- Closes the rear of a strain wave reducer in a robot joint, carries the input shaft's rear bearing, and keeps grease out of the motor.
- Datum: the reducer's rear face. The housing's floor lies 6.5 mm behind it, and the plate is clamped between the two.
- Housing bore: 142 H7.
- Twelve M5 screws pass through on a 132 mm circle, the first at 15°.
- Bearing: 45 × 58 × 7 mm, from 6.5 mm in front of the datum to 0.5 mm behind it. A spring presses it rearward with 250 N.
- Shaft seal: 45 × 55 × 4 mm, its rear flush with the housing's floor.
- The reducer's cup leaves an 81 mm opening in front.
- O-ring: 119 × 1 mm, in a groove in the reducer's rear face. It seals against the front of the plate, inside the screws.
- Needed: two per robot, 1600 a year.

Bearing and seal share one axis, and that axis must agree with the housing's bore. I turn the plate from 150 mm bar in 6061-T6. The rim and the bearing's seat come from one chucking; the seal's seat opens to the rear and follows in a second.

The clamped disc is 6.5 mm thick, but the bearing is 7 mm wide and lies mostly in front of it. A hub 66 mm across carries it forward into the reducer's opening, with 4 mm of wall round the seat. Behind the bearing a lip 2 mm thick takes the spring: 250 N over 2π × 29 × 2 mm is under 1 MPa. The same lip separates bearing and seal.

The seat is 0.01 mm tight on diameter. The rim is 0.04 mm under the housing's bore, so that the plate slides in with the reducer. Twelve plain 5.5 mm holes let the reducer's screws clamp it; it needs none of its own.

The part in FreeCAD (millimetres):

```python
"""Shoulder bearing plate. z runs rearward from the joint's output face; the datum, the reducer's rear face, is at z = 53.5."""

from math import cos, radians, sin

import FreeCAD as App
import Part
from FreeCAD import Vector

CLEARANCE = {2: 2.4, 2.5: 2.9, 3: 3.4, 4: 4.5, 5: 5.5, 6: 6.6, 10: 11}  # ISO 273, medium
SLIP = 0.02  # a side: spigots and bonded seats
PRESS = 0.01  # a side
LEAD_IN = 0.5
BEARING_WIDTH = 7
SEAL_WIDTH = 4

# strain wave size 32, 110 mm motor, bearings 6809
reducer, cup = 71, 40.5
collar, spline_width, race_width, hat_width, plate_width = 8, 14, 28, 3.5, 6.5
screw, outer_circle, outer_count = 5, 66, 12
bearing_r, seal = 29, 27.5

race = collar + spline_width
hat = race + race_width
plate_z = hat + hat_width
floor = plate_z + plate_width
rear_bearing = floor - SEAL_WIDTH - 2 - BEARING_WIDTH


def polar(r, angle):
    return r * cos(radians(angle)), r * sin(radians(angle))


def steps(count, half=False):
    return [360 * (k + 0.5 * half) / count for k in range(count)]


def plate_section():
    """The half section (r, z) of the turned plate."""
    rim, hub, seat, lip = reducer - SLIP, min(cup - 0.5, bearing_r + 4), bearing_r - PRESS / 2, seal - 1
    back = rear_bearing + BEARING_WIDTH
    return [(seat + 0.3, rear_bearing), (hub, rear_bearing), (hub, plate_z), (rim, plate_z), (rim, floor - LEAD_IN), (rim - LEAD_IN, floor),
            (seal + LEAD_IN, floor), (seal, floor - LEAD_IN), (seal, floor - SEAL_WIDTH), (lip, floor - SEAL_WIDTH), (lip, back), (seat, back), (seat, rear_bearing + 0.3)]


points = [Vector(r, 0, z) for r, z in plate_section()]
section = Part.Face(Part.makePolygon(points + points[:1]))
plate = section.revolve(Vector(0, 0, 0), Vector(0, 0, 1), 360)

holes = [Part.makeCylinder(CLEARANCE[screw] / 2, plate_width + 2, Vector(*polar(outer_circle, a), plate_z - 1))
         for a in steps(outer_count, half=True)]
plate = plate.cut(holes)

result = plate
Part.show(result)
```
